Design the pinion that turns the steered drive wheel of a pallet truck, 150 a year. It meshes with a ring gear of 90 teeth, module 2.5 and 20° pressure angle, 20 mm wide, at a centre distance of 135 mm. It sits on a reducer's 16 mm shaft, which is 23.5 mm long from its shoulder and has a 5 mm wide key, 18 mm long, and an M5 thread in its end; the ring's teeth begin 2 mm from the shoulder. The shaft gives 40 N m continuously and 80 N m at peak, in both directions, at up to 75 rpm.

The centre distance fixes the tooth count: 2 x 135 / 2.5 = 108 teeth in all, less 90 leaves 18. The ratio is 5:1.

At 80 N m the teeth carry 3.6 kN at the 22.5 mm pitch radius. Over the ring's 20 mm width that bends their roots at about 230 MPa. Mild steel would be at its yield point, so the pinion is 42CrMo4, turned, broached and hobbed.

It is 24 mm long, which covers the ring's teeth by 2 mm at each end. It also stands 0.5 mm proud of the shaft, so a washer under the M5 screw clamps the pinion against the shoulder and not the shaft's own end. The keyway reaches 10.3 mm from the axis and leaves 9 mm of metal below the tooth roots. Teeth are cut 0.12 mm thin for backlash.

The part in CadQuery (millimetres):

```python
"""Steering pinion."""

from math import acos, cos, pi, radians, sin, tan
import cadquery as cq

MODULE = 2.5
PINION_TEETH = 18
BACKLASH = 0.12
PINION_FACE = 24
PINION_BORE = 16
KEY_W = 5
KEYWAY_TO = 10.3


def teeth(count, plane):
    """An involute spur gear's outline, 20 degrees, with a tooth on +x."""
    pitch_r = MODULE * count / 2
    base, tip, root = pitch_r * cos(radians(20)), pitch_r + MODULE, pitch_r - 1.25 * MODULE

    def involute(r):
        return tan(acos(base / r)) - acos(base / r)

    def half(r):
        return (pi * MODULE / 2 - BACKLASH) / (2 * pitch_r) + involute(pitch_r) - involute(max(r, base))

    def spot(r, way, tooth):
        angle = 2 * pi * tooth / count + way * half(r)
        return r * cos(angle), r * sin(angle)

    foot = max(base, root)
    sketch = cq.Workplane(plane).moveTo(*spot(root, -1, 0))
    for k in range(count):
        if root < base:
            sketch = sketch.lineTo(*spot(base, -1, k))
        sketch = (
            sketch.threePointArc(spot(pitch_r, -1, k), spot(tip, -1, k))
            .threePointArc(spot(tip, 0, k), spot(tip, 1, k))
            .threePointArc(spot(pitch_r, 1, k), spot(foot, 1, k))
        )
        if root < base:
            sketch = sketch.lineTo(*spot(root, 1, k))
        sketch = sketch.threePointArc(spot(root, 0, k + 0.5), spot(root, -1, (k + 1) % count))
    return sketch.close()


result = (
    teeth(PINION_TEETH, "XY")
    .extrude(PINION_FACE)
    .faces(">Z")
    .workplane(origin=(0, 0, PINION_FACE))
    .hole(PINION_BORE)
    .cut(cq.Workplane("XY").box(KEYWAY_TO, KEY_W, PINION_FACE, centered=(False, True, False)))
)
```
